The floor of a desk robot's base carries its battery and power board, and comes off for service. Heights are from the desk, positions from the centre. It closes a shell of 90.4 mm bore at 3.6 mm height, and carries on its outside, which is 94 mm across down to 5.5 mm height and rounds under from there at 7 mm radius; the shell's screw posts end at 4.6 mm, at radius 40.5 mm and 15, 120 and 240°, each with a 1.8 mm web out to the wall. They take 2 mm pan-head tapping screws 8 mm long; the board is held by 6 mm ones. The pack, 34 x 52 x 10 mm, is centred at x = 17 mm on 0.8 mm tape and needs 2 mm to swell below a plate at 16.4 mm. Power wires swing just beyond its -x side, and one of the plate's screw heads hangs 1.65 mm below the plate at (17.5, -30.3) mm. The board's underside is at 8.6 mm, with holes at (-37.5, ±10.5) and (-31.5, ±22.5) mm; it gets warm. A switch lever at (-20.5, 4) mm reaches down to 2.1 mm and slides 2 mm along x. Bought feet are 8 mm across and 2.2 mm high. The feet carry 53 N in all. Make 25 a year.

A warm board sits on this piece, so it is PETG rather than PLA. It is printed flat on its underside, and the recesses there are bridged.

The plate is 2.8 mm thick and clears the desk by 0.8 mm. A 1.2 mm lip enters the shell with 0.3 mm a side, notched for the webs. The posts are unevenly spaced, so the cover fits one way only.

The pack lies in a 4 mm high cradle with 0.5 mm round it. Toward the swinging wires a 1.8 mm guard rises to 16 mm, 0.4 mm short of the plate above, so the swinging wires stay off the pouches. Four 5.2 mm pillars carry the board.

The switch slot is 13 x 9 mm outside and narrows at 45° to 7.4 x 3.4 mm, which lets a fingertip reach a lever that stays above the desk. The feet sit in recesses 1.4 mm deep.

The model, in build123d:

```python
"""Base cover."""

from build123d import *

CUT = Mode.SUBTRACT
STANDING = (Align.CENTER, Align.CENTER, Align.MIN)
SIDES = (1, -1)  # the robot's left is +x, its chest looks to -y
Z = Vector(0, 0, 1)
WALL = 1.8  # four beads
RIB = 1.2  # lips and cradles
PLAY = 0.3  # a side, between printed faces at rest
LEAD_IN = 0.4
SEAM = 0.3  # broken edge where two shells meet
SHORT = 6
PILOT_D = 1.6
CLEAR_D = 2.3
SINK_D = 4.4
SINK = 1.9
BOSS_D = 6
BASE_D, BASE_TOP, BASE_TOP_R, BASE_LOW_R, BASE_WIDEST = 94, 24, 12, 7, 5.5
BASE_BOTTOM, BASE_SEAM = 0.8, 3.6
LIP_H, COVER_SINK = 2.5, 2
POST_RADIUS, POST_ANGLES, POST_FOOT = 40.5, (15, 120, 240), 4.6  # uneven, so that the cover fits one way only
FOOT_D, FOOT_H, FOOT_RADIUS, FOOT_COUNT = 8, 2.2, 36, 4
CELL_L = 52
CELL_W = 34
CELL_T = 5
CELL_X = 17
CELL_ROOM, CRADLE_H, TAPE = 0.5, 4, (30, 40, 0.8)
CELL_SWELL = 2  # free over the pack, twice what it swells in its life
FINGER_L, FINGER_W = 13, 9
KEEPER_Z = BASE_SEAM + TAPE[2] + 2 * CELL_T + CELL_SWELL
BOARD_BOSS_D = 5.2
POWER_X = -29
POWER_Z = 8.6
POWER_HOLES = [(x, side * y) for side in SIDES for x, y in ((-8.5, 10.5), (-2.5, 22.5))]
SWITCH_AT = (8.5, 4)


def spokes(radius, angles):
    """Places round the z axis, each with its x pointing outward."""
    return [Rot(0, 0, angle) * Pos(radius, 0) for angle in angles]


def slab(xs, ys, zs, mode=Mode.ADD):
    """A block between two values on each axis."""
    with Locations(tuple(sum(span) / 2 for span in (xs, ys, zs))):
        Box(*(abs(b - a) for a, b in (xs, ys, zs)), mode=mode)


def rod(at, way, d, length, mode=Mode.ADD):
    with Locations(Plane(at, z_dir=way)):
        Cylinder(d / 2, length, align=STANDING, mode=mode)


def bore(at, way, d, depth, lead=LEAD_IN):
    """A hole with a lead-in at its mouth."""
    with Locations(Plane(at, z_dir=way)):
        Cylinder(d / 2, depth, align=STANDING, mode=CUT)
        Cone(d / 2 + lead, d / 2, lead, align=STANDING, mode=CUT)


def pilot(at, way, depth):
    bore(at, way, PILOT_D, depth, lead=0.3)


def counterbore(seat, way, depth, d=CLEAR_D):
    """Room for a screw's head behind its seat, and for its shank beyond."""
    rod(seat, way, d, depth, CUT)
    rod(seat, -way, SINK_D, 3 * SINK, CUT)


POSTS = spokes(POST_RADIUS, POST_ANGLES)


def base_skin():
    with BuildPart() as skin:
        with Locations((0, 0, BASE_WIDEST - BASE_LOW_R)):
            Cylinder(BASE_D / 2, BASE_TOP - BASE_WIDEST + BASE_LOW_R, align=STANDING)
        fillet(skin.faces().sort_by(Axis.Z)[-1].edges(), BASE_TOP_R)
        fillet(skin.faces().sort_by(Axis.Z)[0].edges(), BASE_LOW_R)
        split(bisect_by=Plane.XY.offset(BASE_BOTTOM), keep=Keep.TOP)
    return skin.part


skin, lip = base_skin(), BASE_D / 2 - WALL - PLAY
with BuildPart() as cover:
    add(skin)
    split(bisect_by=Plane.XY.offset(BASE_SEAM), keep=Keep.BOTTOM)
    chamfer(cover.faces().sort_by(Axis.Z)[-1].edges(), SEAM)
    # lip, notched for the shell's webs
    rod((0, 0, BASE_SEAM), Z, 2 * lip, LIP_H)
    chamfer(cover.faces().sort_by(Axis.Z)[-1].edges(), LEAD_IN)
    rod((0, 0, BASE_SEAM), Z, 2 * (lip - RIB), LIP_H, CUT)
    with Locations((0, 0, BASE_SEAM)):
        with Locations(*spokes(lip, POST_ANGLES)):
            Box(4 * RIB, WALL + 2 * PLAY, LIP_H, align=STANDING, mode=CUT)
    for post in POSTS:
        rod(post.position + Z * BASE_SEAM, Z, BOSS_D, POST_FOOT - BASE_SEAM)
        counterbore(post.position + Z * (BASE_BOTTOM + COVER_SINK), Z, SINK)
    # cradle for the cells
    with BuildSketch(Plane.XY.offset(BASE_SEAM)):
        with Locations((CELL_X, 0)):
            RectangleRounded(CELL_W + 2 * (CELL_ROOM + RIB), CELL_L + 2 * (CELL_ROOM + RIB), 2)
            Rectangle(CELL_W + 2 * CELL_ROOM, CELL_L + 2 * CELL_ROOM, mode=CUT)
        with Locations((CELL_X, CELL_L / 2)):
            Rectangle(CELL_W / 2, 6 * RIB, mode=CUT)
    extrude(amount=CRADLE_H)
    # guard that keeps the swinging power wires, and a screw head under the plate above, off the cells
    side, end, high = CELL_X - CELL_W / 2 - CELL_ROOM, CELL_L / 2 + CELL_ROOM, (BASE_SEAM, KEEPER_Z - LEAD_IN)
    slab((side - WALL, side), (-end, end), high)
    slab((side - WALL, CELL_X + BOSS_D), (-end - RIB, -end), high)
    chamfer(cover.faces().sort_by(Axis.Z)[-1].edges(), SEAM)
    # pillars for the power board
    for x, y in POWER_HOLES:
        rod((POWER_X + x, y, BASE_SEAM), Z, BOARD_BOSS_D, POWER_Z - BASE_SEAM)
        pilot((POWER_X + x, y, POWER_Z), -Z, SHORT - 0.5)
    # slot for the main switch, flared for a fingertip, and recesses for the feet
    with BuildSketch(Plane.XY.offset(BASE_BOTTOM)):
        with Locations((POWER_X + SWITCH_AT[0], SWITCH_AT[1])):
            RectangleRounded(FINGER_L, FINGER_W, 4)
    extrude(amount=BASE_SEAM - BASE_BOTTOM, taper=45, mode=CUT)
    for foot in PolarLocations(FOOT_RADIUS, FOOT_COUNT, 45).locations:
        bore(foot.position + Z * BASE_BOTTOM, Z, FOOT_D + 2 * PLAY, FOOT_H - BASE_BOTTOM)

result = cover.part
```
